Design the centre of a rover wheel, 160 a year. It has to take drive from the hub to an airless tyre that must stay changeable.

All sizes are from the wheel's axis. The hub has a 43.4 mm pilot and four M8 screws on a 70 mm circle. The tyre's bead has an inner radius of 101.5 mm, with 30 even notches, 5.4 mm wide and reaching to 106.2 mm radius. Two rim halves of 1.5 mm steel lie against the two faces. The outer one stays on for good. The inner one comes off for a tyre change and has six 5.5 mm holes at 91.5 mm radius, the first 9° from a hub screw and in line with a notch; its M5 screws are 6 mm long.

Peak torque is 105 N m. In hard turns the tyre also pushes sideways with up to 765 N at 200 mm radius. Mud and rain.

Glue would hold the tyre but spoil the tyre change, so the disc drives it by shape. Thirty teeth, 5 mm wide, reach to 106 mm radius and stand 4.5 mm deep in the bead. At 105 N m each pushes with 34 N, which over 5 × 4.5 mm is 1.5 MPa on the rubber.

The part is flat, so a laser cuts the teeth, the 44 mm bore and the four 9 mm hub holes from 5 mm S355 in one go. That thickness also gives the 6 mm long M5 screws about five turns of thread, so the six holes at 91.5 mm radius are tapped straight into the disc and need no nuts.

Six 46 mm windows at 72 mm radius take out weight. They lie midway between the M5 holes and leave spokes 26 mm wide, so every screw sits at the end of a spoke. S355 can be welded to the outer rim half. The 1 mm radii on the teeth spare the rubber.

The part in CadQuery (millimetres):

```python
"""Wheel disc."""

from math import hypot
import cadquery as cq

DISC_T, DISC_D, DISC_WINDOWS, SPOKES, SPOKE_TURN = 5, 200, (72, 46), 6, 9
DISC_TEETH = 30
TOOTH_W = 5
TOOTH_TIP = 106
BEAD_R = 101.5
RIM_SCREW_R = 91.5  # the inner half is held by a white button head on each spoke, so that a tyre can be fitted and changed
PILOT_D = 44
WHEEL_PCD = 70

CLEAR = {2: 2.4, 3: 3.4, 4: 4.5, 5: 5.5, 6: 6.6, 8: 9}


def disc_teeth():
    return (
        cq.Workplane("XY")
        .polarArray(DISC_D / 2, 0, 360, DISC_TEETH)
        .rect(2 * TOOTH_TIP - DISC_D, TOOTH_W)
        .extrude(DISC_T)
        .edges("|Z")
        .fillet(1)
    )


def disc_blank():
    return (
        cq.Workplane("XY")
        .circle(DISC_D / 2)
        .extrude(DISC_T)
        .union(disc_teeth())
        .edges("|Z")
        .filter(lambda e: hypot(e.Center().x, e.Center().y) < BEAD_R)
        .fillet(1)
        .rotate((0, 0, 0), (0, 0, 1), SPOKE_TURN)
        .faces(">Z")
        .workplane(origin=(0, 0, 0))
        .hole(PILOT_D)
        .polarArray(WHEEL_PCD / 2, 0, 360, 4)
        .hole(CLEAR[8])
        .polarArray(DISC_WINDOWS[0], SPOKE_TURN + 180 / SPOKES, 360, SPOKES)
        .hole(DISC_WINDOWS[1])
    )


centre = disc_blank().polarArray(RIM_SCREW_R, SPOKE_TURN, 360, SPOKES).hole(5)

result = centre
```
